Hold a NEMA 8 stepper motor and the outer bearing of its worm in line, on a flat plate that lies 11.1 mm from the worm's axis. Along that axis from the motor's face, the datum, the motor has a 15 mm pilot 1.5 mm high and four M2 threads 2.6 mm deep on a 16 mm square; the bearing, 8 mm across with a 9.5 x 0.9 mm flange toward the motor, is glued in and fills 25.5 to 29.5 mm; and the 2 mm plate has 3.1 mm locating holes at 10.5 and 19 mm and 2.5 mm holes for 2.2 x 6.5 mm thread-forming screws at 6 and 23.5 mm, all under the axis. The worm is 7 mm across and pushes the bearing with 33 N either way, its wheel, 31 mm across and 5 mm wide, lies to one side with its axis square to the plate, 18 mm off and 16.5 mm from the datum, and must be free to turn, and 50,000 brackets are needed a year.

Alignment decides this part. Pilot, flange recess and bearing seat step down from 15.05 to 9.8 to 8.08 mm, so one mould core forms them all from the motor's side and they cannot drift apart.

Glass-filled PBT keeps its size and is stiff. The motor wall is 2 mm thick, so M2 x 4 screws get about 2 mm of thread without touching the bottom. The bearing's wall is 3.3 mm thick at the foot: 33 N × 9.5 mm / 20 mm³ = 16 MPa there. The bearing's flange takes the push away from the motor. Toward the motor only the glue in the seat holds it: 33 N / (π × 8 mm × 3 mm) = 0.4 MPa, which is little for epoxy on clean PBT.

A 1.6 mm foot joins the walls, stiffened by a rib 4.4 mm wide and 6 mm high. The rib also gives the two plate screws their depth, and stays 1.6 mm below the worm. Two 3 mm pegs underneath set the distance to the wheel, so the screws don't have to. They have 0.1 mm of play in their holes, so the bracket is pushed away from the wheel while the screws go in. The side toward the wheel stays open, and the teeth pass the bearing's wall with 0.4 mm to spare.

The model, in FreeCAD:

```python
"""Motor bracket."""

import FreeCAD as App
import Part
from FreeCAD import Vector
from math import radians, tan

DRAFT = 0.6
GLASS_PILOT_D = 1.95
M2_CLEAR = 2.4
PEG_D = 3
CHEEK_T = 2
SEAT_PLAY = 0.08
WORM_SHOULDER = 25.5
WORM_BEARING = (3, 8, 4, 9.5, 0.9)
MOTOR_SIDE = 20
MOTOR_HOLES = 16
MOTOR_PILOT = 15
MOTOR_HIGH, BRACKET_T, BRACKET_FOOT, BRACKET_RIB, SEAT_WALL = 11.1, 2, 1.6, (4.4, 6), 1.4  # the worm's axis above the plate; rib: width, height
BRACKET_SCREW_Z, BRACKET_PEG_Z = (6, 23.5), (10.5, 19)  # along the worm
X, Z = Vector(1, 0, 0), Vector(0, 0, 1)


def pins(spots, direction, d, height, draft=DRAFT):
    """Round bosses or cores, d across at their spots, that narrow along the direction."""
    if draft:
        tip = d / 2 - height * tan(radians(draft))
        return [Part.makeCone(d / 2, tip, height, spot, direction) for spot in spots]
    return [Part.makeCylinder(d / 2, height, spot, direction) for spot in spots]


def span(x, u, v):
    """A rectangle at x, from u[0] to u[1] along y and from v[0] to v[1] along z."""
    corners = [(u[0], v[0]), (u[1], v[0]), (u[1], v[1]), (u[0], v[1]), (u[0], v[0])]
    return Part.makePolygon([Vector(x, y, z) for y, z in corners])


def drafted(u, v, amount, draft=DRAFT):
    """A block on the plate, u wide along y and v along z, that narrows on its way up."""
    inset = amount * tan(radians(draft))
    base = span(-MOTOR_HIGH, u, v)
    top = span(-MOTOR_HIGH + amount, (u[0] + inset, u[1] - inset), (v[0] + inset, v[1] - inset))
    return Part.makeLoft([base, top], True, True)


WORM_CLIP_Z = WORM_SHOULDER + WORM_BEARING[2]
MOTOR_SCREWS = [(x, y) for x in (-MOTOR_HOLES / 2, MOTOR_HOLES / 2) for y in (-MOTOR_HOLES / 2, MOTOR_HOLES / 2)]
BRACKET_HALF, SEAT_HALF, FLANGE_Z = MOTOR_SIDE / 2 + 0.3, WORM_BEARING[1] / 2 + SEAT_WALL, WORM_SHOULDER + WORM_BEARING[4]


def bracket_back(x):
    """The motor wall's drafted back, which the motor's screws bear on."""
    return BRACKET_T - x * tan(radians(DRAFT))


def bracket_bores():
    """The motor's pilot and screw holes, and the worm bearing's seat: one core forms them, so that they are in line."""
    bores = pins([Vector(0, 0, 0)], Z, MOTOR_PILOT + 0.05, BRACKET_T + 0.2, 0)
    bores += pins([Vector(x, y, 0) for x, y in MOTOR_SCREWS], Z, M2_CLEAR, BRACKET_T + 0.2, 0)
    bores += pins([Vector(0, 0, 0)], Z, WORM_BEARING[3] + 0.3, FLANGE_Z, 0)
    bores += pins([Vector(0, 0, 0)], Z, WORM_BEARING[1] + SEAT_PLAY, WORM_CLIP_Z + 0.2, 0)
    return bores[0].multiFuse(bores[1:])


def make_motor_bracket():
    """Holds motor and worm in line; z = 0 is the motor's face, z runs along the worm's axis, and the plate lies at x = -11.1. Two pegs in the plate fix the distance to the wheel."""
    (rib_wide, rib_high), lean = BRACKET_RIB, tan(radians(DRAFT))

    motor_wall = drafted((-BRACKET_HALF - 0.2, BRACKET_HALF + 0.2), (-1, bracket_back(-MOTOR_HIGH)), MOTOR_HIGH + BRACKET_HALF)
    motor_wall = motor_wall.cut(Part.makeBox(40, 40, 5, Vector(-20, -20, -5)))

    # the block reaches past the round end of the seat
    seat_wall = drafted((-SEAT_HALF - 1, SEAT_HALF + 1), (FLANGE_Z - 0.2, WORM_CLIP_Z), MOTOR_HIGH + SEAT_HALF + 1)
    foot_half = SEAT_HALF + MOTOR_HIGH * lean
    arc = Part.Arc(
        Vector(0, -SEAT_HALF, WORM_SHOULDER),
        Vector(SEAT_HALF, 0, WORM_SHOULDER),
        Vector(0, SEAT_HALF, WORM_SHOULDER),
    ).toShape()
    sides = Part.makePolygon([
        Vector(0, SEAT_HALF, WORM_SHOULDER),
        Vector(-MOTOR_HIGH, foot_half, WORM_SHOULDER),
        Vector(-MOTOR_HIGH, -foot_half, WORM_SHOULDER),
        Vector(0, -SEAT_HALF, WORM_SHOULDER),
    ])
    outline = Part.Face(Part.Wire([arc] + sides.Edges))
    seat_wall = seat_wall.common(outline.extrude(Vector(0, 0, WORM_BEARING[2])))

    foot = drafted((-SEAT_HALF, SEAT_HALF), (1, FLANGE_Z + 1), BRACKET_FOOT)
    rib = drafted((-rib_wide / 2, rib_wide / 2), (1, FLANGE_Z + 1), rib_high)
    pegs = pins([Vector(-MOTOR_HIGH, 0, z) for z in BRACKET_PEG_Z], -X, PEG_D, CHEEK_T - 0.2, 0)
    bracket = motor_wall.multiFuse([seat_wall, foot, rib] + pegs).removeSplitter()

    peg_tips = [e for e in bracket.Edges if e.BoundBox.XMax < -MOTOR_HIGH - 1]
    bracket = bracket.makeChamfer(0.3, peg_tips)

    screws = pins([Vector(-MOTOR_HIGH, 0, z) for z in BRACKET_SCREW_Z], X, GLASS_PILOT_D, rib_high)
    for screw in screws:
        bracket = bracket.cut(screw)
    return bracket.cut(bracket_bores()).removeSplitter()


result = make_motor_bracket()
Part.show(result)
```
